The cables of a welding robot lie in two loops round a fixed pedestal in its cast base. As the robot swings ±170°, the loops roll along the floor and back overhead.

Heights are from the drum's floor, radii from the swing axis.
- Keep the loops apart and off the rough iron. Inner loop: two 10 mm cables, one above the other. Outer loop: four 12 mm cables, two by two, with a thin earth lead between them.
- Guide the upper run as well, which lies up to 136 high.
- The pedestal is 172 across at the floor. The drum's bore is 307 at the floor and 302 at a height of 136.
- The turning frame begins at a height of 160.
- The cables enter from the rear, through an opening 224 wide that ends 97 above the floor.
- The floor may be drilled and tapped.
- Dry, 5 to 45 °C, some dust. 600 a year.

Cables that roll for years need a smooth, slippery wall, and rings this tall are awkward in sheet. I mould the trough in polypropylene, in a simple two-part tool.

Three round walls at radii 100, 117.5 and 147 make the lanes. At the floor these are 13.5 and 25.5 wide, so a 10 mm cable and a pair of 12 mm ones each run with room to spare but cannot cross. The walls are 4 thick at the root and, with 0.5° of draft a side, 1.7 at the top, so the trough leaves the tool and the lanes widen upward. They end at 136, clear of the frame.

At the rear, floor and walls are cut away over 80° up to a height of 86. The cables come in there, and the walls run on above to guide the upper run. Three M4 screws hold the 3 mm floor at radius 93.5, inward of the inner lane, where no cable touches their heads.

CAD program (build123d, mm):

```python
"""Cable trough. Two smooth lanes in which the loops of axis 1 roll: the inner for motors 1 and 2, the outer for the arm.

z = 0 is the underside of the base, 18 below the drum's floor; the rear is toward -x.
"""

import math
from dataclasses import dataclass
from build123d import *

PITCH = {2.5: 0.45, 3: 0.5, 4: 0.7, 5: 0.8, 6: 1, 8: 1.25, 10: 1.5, 12: 1.75, 16: 2}
CLEAR = {2.5: 2.9, 3: 3.4, 4: 4.5, 5: 5.5, 6: 6.6, 8: 9, 16: 18}
SPOT_FACE = {2.5: 5, 3: 6, 4: 7.5, 5: 10, 6: 11, 8: 14.5, 16: 32}
CUT = Mode.SUBTRACT


def polar(r, angles, centre=(0, 0)):
    return tuple((centre[0] + r * math.cos(math.radians(a)), centre[1] + r * math.sin(math.radians(a))) for a in angles)


def point(axis, spot, s):
    """A spot across an axis is (y, z) for X, (x, z) for Y and (x, y) for Z; s lies along it."""
    u, v = spot
    return {"X": (s, u, v), "Y": (u, s, v), "Z": (u, v, s)}[axis]


def plane(axis, s):
    return {"X": Plane.YZ.offset(s), "Y": Plane.XZ.offset(-s), "Z": Plane.XY.offset(s)}[axis]


def facing(axis, spot, s, way):
    """The place of a part whose own z points along the axis (way 1) or against it (way -1)."""
    return Location(Plane(point(axis, spot, s), x_dir=point(axis, (1, 0), 0), z_dir=point(axis, (0, 0), way)))


@dataclass(frozen=True, eq=False)
class Bolts:
    """A pattern of screws: their heads bear on `seat`, and their threads begin at `face`."""

    axis: str
    spots: tuple
    size: float
    length: int
    seat: float
    face: float
    norm: str = "ISO4762"
    points: int = 1  # the way of a screw that clamps nothing

    @property
    def way(self):
        return math.copysign(1, self.face - self.seat or self.points)

    @property
    def floor(self):
        return self.seat + self.way * (self.length + 3.5 * PITCH[self.size])

    def clearance(self):
        return rods(self.axis, self.spots, CLEAR[self.size], self.seat - self.way * 4, self.face + self.way * 0.01)

    def spot_faces(self, depth):
        return rods(self.axis, self.spots, SPOT_FACE[self.size], self.seat - self.way * depth, self.seat)

    def tapped(self, floor=None):
        return rods(self.axis, self.spots, self.size, self.face, self.floor if floor is None else floor)

    def threads(self, floor=None):
        return [thread(self.size, point(self.axis, s, self.face), point(self.axis, s, self.floor if floor is None else floor)) for s in self.spots]

    def places(self):
        return [facing(self.axis, s, self.seat, -self.way) for s in self.spots]


def thread(d, start, end, male=False, pitch=None):
    return {"male": male, "d": d, "pitch": pitch or PITCH[d], "from": list(start), "to": list(end)}


DRUM_D = 327
DRUM_FLOOR = 18
TROUGH_BORE, TROUGH_T, TROUGH_TOP, TROUGH_DRAFT = 178, 3, 154, 0.5
TROUGH_WALLS, TROUGH_ROOT, TROUGH_GATE = (100, 117.5, 147), 4, (40, 104)  # radii of its walls, their thickness at the floor; half angle and top of the way in
TROUGH_BOLTS = Bolts("Z", polar(93.5, (0, 115, 245)), 4, 10, DRUM_FLOOR + TROUGH_T, DRUM_FLOOR, "ISO7380")


def outline(points):
    """A closed outline through (u, v), or (u, v, radius) where a corner is rounded."""
    ends = []
    for before, here, after in zip([points[-1], *points], points, [*points[1:], points[0]]):
        p = Vector(*here[:2])
        a, b = (Vector(*before[:2]) - p).normalized(), (Vector(*after[:2]) - p).normalized()
        r, half = here[2] if len(here) > 2 else 0, math.radians(a.get_angle(b)) / 2
        ends.append((p + a * r / math.tan(half), p + (a + b).normalized() * (r / math.sin(half) - r), p + b * r / math.tan(half)) if r else (p,))
    edges = []
    for here, after in zip(ends, ends[1:] + ends[:1]):
        edges += [Edge.make_three_point_arc(*here)] if len(here) > 1 else []
        edges.append(Edge.make_line(here[-1], after[0]))
    return Face(Wire(edges))


def prism(axis, points, start, end, draft=0, edge=0):
    """An outline extruded along an axis; it narrows by the draft toward its end, whose edge may be rounded."""
    way = Vector(point(axis, (0, 0), math.copysign(1, end - start)))
    face = plane(axis, start) * outline(points)
    with BuildPart() as made:
        extrude(face if face.normal_at().dot(way) > 0 else -face, amount=abs(end - start), taper=draft)
        if edge:
            fillet(made.faces().sort_by(Axis((0, 0, 0), way))[-1].edges(), edge)
    return made.part


def turned(axis, profile, spot=(0, 0), arc=360):
    """A closed profile of (diameter, place along the axis[, corner radius]), revolved."""
    along = point(axis, (0, 0), 1)
    across = Vector(point(axis, (1, 0), 0))
    section = Plane(point(axis, spot, 0), x_dir=across, z_dir=across.cross(Vector(along))) * outline([(d / 2, *rest) for d, *rest in profile])
    with BuildPart() as made:
        revolve(section, Axis(point(axis, spot, 0), along), arc)
    return made.part


def rod(axis, spot, d, start, end, draft=0, edge=0):
    tip = d - 2 * abs(end - start) * math.tan(math.radians(draft))
    return turned(axis, ((0, start), (d, start), (tip, end, edge), (0, end)), spot)


def rods(axis, spots, d, start, end, draft=0, edge=0):
    return [rod(axis, s, d, start, end, draft, edge) for s in spots]


def trough_gate():
    half, top = TROUGH_GATE
    return prism("Z", ((0, 0), *polar(DRUM_D, (180 - half, 180 + half))), DRUM_FLOOR, top, 3)


floor, root = DRUM_FLOOR + TROUGH_T, TROUGH_ROOT / 2
tip = root - (TROUGH_TOP - floor) * math.tan(math.radians(TROUGH_DRAFT))
walls = [(2 * (r + s * half), z, corner) for r in TROUGH_WALLS for s, half, z, corner in ((-1, root, floor, 0.7), (-1, tip, TROUGH_TOP, 0.6), (1, tip, TROUGH_TOP, 0.6), (1, root, floor, 0.7))]
with BuildPart() as trough:
    add(turned("Z", ((TROUGH_BORE, DRUM_FLOOR), (TROUGH_BORE, floor), *walls[:-1], (walls[-1][0], DRUM_FLOOR))))
    add([trough_gate(), *rods("Z", TROUGH_BOLTS.spots, CLEAR[TROUGH_BOLTS.size], DRUM_FLOOR, floor)], mode=CUT)

result = trough.part
```
